Design the removable tray for a benchtop vacuum drying oven. Small labs load it with powders, parts and jars, and lift it out by hand.

- Usable area: at least 0.13 m².
- Rated load: 5 kg, spread over the tray.
- It slides on ledges that reach 24 mm in from side walls 419 mm apart. Uprights on the walls narrow the way to 411 mm.
- From the rear wall to the closed window is 372 mm.
- Tray places are 30.5 mm apart, and the ledges are 1 mm thick. A tray must fit in any place with its neighbours occupied.
- In one place a temperature sensor's finger, 10 mm thick, reaches 30 mm in from the rear wall, near the left side. Its underside is 17 mm above the top of that place's ledges.
- Much of the heat comes in at the two side edges and should spread evenly over the tray.
- Up to 250 °C, in vacuum; wiped with alcohol.
- 4,000 a year.

Heat enters at the edges, so the tray is aluminium, which conducts roughly eight times as well as stainless steel. It is 1.5 mm 5052 sheet, left bare, laser cut and folded.

At 406 × 362 mm it has 2.5 mm of play to each upright, 10 mm in depth, and 0.403 × 0.359 = 0.145 m² inside.

Between the ledges it spans 371 mm. A flat sheet under 50 N would sag 5 × 50 × 371³ / (384 × 70,000 × 102) = 4.7 mm. Lips 13.5 mm high all round keep jars and parts in, and the front and rear ones make the section about twenty times as stiff. The stress at their top is then only some 14 MPa, so the loss of strength at 250 °C does not matter. Above the lips 16 mm stays free below the next ledge. Under the sensor's finger it is only 3.5 mm, so in that place jars must stand clear of the rear left corner.

The lips stop short of each other at the corners, leaving gaps of 2 to 3 mm. They fold without colliding and need no weld, but loose powder needs a dish.

The model, in build123d:

```python
"""Shelf."""

import math
from build123d import *

SHELF_W = 406
SHELF_D = 362
SHELF_LIP = 13.5
SHELF_T = 1.5


def level(on):
    return on if isinstance(on, Plane) else Plane.XY.offset(on)


def outline(points, on=0):
    """A polygon; a third number on a corner is its radius."""
    corners = [p[:2] for p in points]
    clockwise = sum(a[0] * b[1] - b[0] * a[1] for a, b in zip(corners, corners[1:] + corners[:1])) < 0
    with BuildSketch(level(on)) as sketch:
        Polygon(*(corners[::-1] if clockwise else corners), align=None)
        for x, y, radius in (p for p in points if len(p) == 3):
            fillet(sketch.vertices().sort_by_distance((x, y, 0))[0], radius)
    return sketch.sketch


def bent(points, t, on, r=None):
    """The section of a sheet along its middle line, with bends of inside radius r, or else t."""
    path, r = [Vector(*p) for p in points], r or t
    ways = [(b - a).normalized() for a, b in zip(path, path[1:])]
    sides = []
    for side in (1, -1):
        out = [Vector(-w.Y, w.X) * (side * t / 2) for w in ways]
        edge = [tuple(path[0] + out[0])[:2]]
        for k in range(1, len(ways)):
            inside = ways[k - 1].cross(ways[k]).Z * side > 0
            corner = path[k] + (out[k - 1] + out[k]) / (1 + ways[k - 1].dot(ways[k]))
            edge.append((corner.X, corner.Y, r if inside else r + t))
        sides.append(edge + [tuple(path[-1] + out[-1])[:2]])
    return outline(sides[0] + sides[1][::-1], on)


def trough(width, floor, tips, t, on):
    """A U section: the outside of its floor at height floor, its legs ending at height tips."""
    half, middle = (width - t) / 2, floor + math.copysign(t / 2, tips - floor)
    return bent([(-half, tips), (-half, middle), (half, middle), (half, tips)], t, on)


with BuildPart() as part:
    extrude(trough(SHELF_W, 0, SHELF_LIP, SHELF_T, Plane.XZ), SHELF_D / 2 - 2 * SHELF_T - 0.5, both=True)
    extrude(trough(SHELF_D, 0, SHELF_LIP, SHELF_T, Plane.YZ), SHELF_W / 2 - 2 * SHELF_T - 0.5, both=True)

result = part.part
```
